One contact design must serve both ends of a button-cell bay in a small shaking toy. Datum: the top edge of the bay's end wall, at the floor of a groove that faces the cell; z up, y away from the cell, mm.

The groove is 4.3 wide, 0.9 deep and runs 10.5 down to the door. The wall behind it is 0.95 thick, with its top corner away from the cell chamfered by 0.3. The cell comes in from below. It is 11.6 across and 5.0 to 5.4 thick, with its axis at z −5.5 and its face about 1.1 from the groove's floor. Its end cap is 8.8 across.

Above the wall, between x −2 and 0.1, a keeper ends at z 0.6. Beyond the wall a weight spins at y 2.1.

It carries 60 mA, 180 at the start. A 0.5 lead is soldered on after assembly, close to ABS. Two million a year.

Phosphor bronze strip, 0.15 mm thick, conducts and springs, and a press makes it at this volume. Nickel plating keeps the contact clean.

A 4 mm wide plate lies on the groove's floor. At its foot the strip folds back up into a 5 mm leaf, so the rising cell meets a ramp and not an edge. The leaf is pressed back 0.7 mm, and still 0.5 mm by the thinnest cell. The thickest cell holds it 2.6° off the plate. Made like that it would only reach the cell and not press on it, so the program draws it as the press tool must leave it, 7.7° further open, at 10.3°. I estimate 0.7 N, to be measured; that bends it with 0.7 × 5.1 / 0.015 = 240 MPa.

At the top, a 2.4 mm wide hook goes over the wall and pinches it by 0.2 mm. It lies under the keeper, and its short flare leans out only 6°, clear of the weight.

Beside the hook a 1.3 mm wide tag stands up. Its 0.7 mm hole takes the lead 4.2 mm above the wall, which keeps the iron off the ABS. A slit between the two lets the hook bend alone.

The part in CadQuery (millimetres):

```python
"""Contact."""

import math
import cadquery as cq

WEB = 0.95
CONTACT_THICK, CONTACT_WIDE, CONTACT_BEND_R, CONTACT_PLATE = 0.15, 4.0, 0.3, 8.2
LEAF_LONG = 5.0
LEAF_ANGLE, LEAF_FREE = 2.6, 7.7  # its angle as the thickest cell holds it, and how much further open it is made
TOE_LONG, TOE_ANGLE = 0.6, 20
HOOK_WIDE, JAW_LONG, JAW_ANGLE, FLARE_LONG, FLARE_ANGLE = 2.4, 2.8, 6, 0.9, 6  # the hook pinches the wall by 0.2; its flare lies low, clear of the weight
TAG_WIDE, TAG_HOLE_D, TAG_HOLE_UP = 1.3, 0.7, 4.2  # the solder tag stands up beside the hook, and keeps the iron off the plastic
SLIT = CONTACT_WIDE - HOOK_WIDE - TAG_WIDE
HOOK_X, TAG_X = (HOOK_WIDE - CONTACT_WIDE) / 2, (CONTACT_WIDE - TAG_WIDE) / 2
LEAF_PATH = (CONTACT_PLATE, LEAF_ANGLE + LEAF_FREE - 180, LEAF_LONG, -LEAF_ANGLE - TOE_ANGLE, TOE_LONG)
HOOK_PATH = (0, -90, WEB + 0.1 - 2 * CONTACT_BEND_R, -90 - JAW_ANGLE, JAW_LONG, JAW_ANGLE + FLARE_ANGLE, FLARE_LONG)


def beside(at, way, distance):
    """The point at a distance to the left of a heading (in degrees)."""
    a = math.radians(way)
    return at[0] - distance * math.sin(a), at[1] + distance * math.cos(a)


def make_strip(way, path, x, wide):
    """A bent strip, whose middle line follows the path's runs and turns."""
    at = (-CONTACT_THICK / 2, 0)
    pieces = []  # start, middle (of a bend only) and end, each a point and its heading
    for run, turn in zip(path[::2], (*path[1::2], 0)):
        if run:
            a = math.radians(way)
            end = (at[0] + run * math.cos(a), at[1] + run * math.sin(a))
            pieces.append(((at, way), None, (end, way)))
            at = end
        if turn:
            r = math.copysign(CONTACT_BEND_R + CONTACT_THICK / 2, turn)
            centre = beside(at, way, r)
            middle = (beside(centre, way + turn / 2, -r), way + turn / 2)
            end = (beside(centre, way + turn, -r), way + turn)
            pieces.append(((at, way), middle, end))
            at, way = end

    half = CONTACT_THICK / 2
    outline = cq.Workplane("YZ", origin=(x, 0, 0)).moveTo(*beside(*pieces[0][0], half))
    for _, middle, end in pieces:
        if middle:
            outline = outline.threePointArc(beside(*middle, half), beside(*end, half))
        else:
            outline = outline.lineTo(*beside(*end, half))
    outline = outline.lineTo(*beside(*pieces[-1][2], -half))
    for start, middle, _ in reversed(pieces):
        if middle:
            outline = outline.threePointArc(beside(*middle, -half), beside(*start, -half))
        else:
            outline = outline.lineTo(*beside(*start, -half))
    return outline.close().extrude(wide / 2, both=True)


def make_contact():
    """A plate on the groove's floor (y = 0), hooked over the wall's top (z = 0). Its leaf is folded up from below, so the cell meets a ramp."""
    leaf = make_strip(-90, LEAF_PATH, 0, CONTACT_WIDE)
    hook = make_strip(90, HOOK_PATH, HOOK_X, HOOK_WIDE)
    tag = (  # solder tag
        cq.Workplane("XZ")
        .center(TAG_X, TAG_HOLE_UP)
        .rect(TAG_WIDE, 2 * TAG_HOLE_UP)
        .extrude(CONTACT_THICK)
        .intersect(
            cq.Workplane("XZ")
            .center(TAG_X, TAG_HOLE_UP / 2)
            .rect(TAG_WIDE, TAG_HOLE_UP)
            .extrude(CONTACT_THICK)
        )
        .union(cq.Workplane("XZ").center(TAG_X, TAG_HOLE_UP).circle(TAG_WIDE / 2).extrude(CONTACT_THICK))
        .cut(cq.Workplane("XZ").center(TAG_X, TAG_HOLE_UP).circle(TAG_HOLE_D / 2).extrude(CONTACT_THICK))
    )
    relief = (  # relief for the hook's bend
        cq.Workplane("XZ")
        .center(TAG_X - (TAG_WIDE + SLIT) / 2, 0)
        .slot2D(3 * SLIT, SLIT, 90)
        .extrude(CONTACT_THICK)
    )
    return leaf.union(hook).union(tag).cut(relief)


result = make_contact()
```
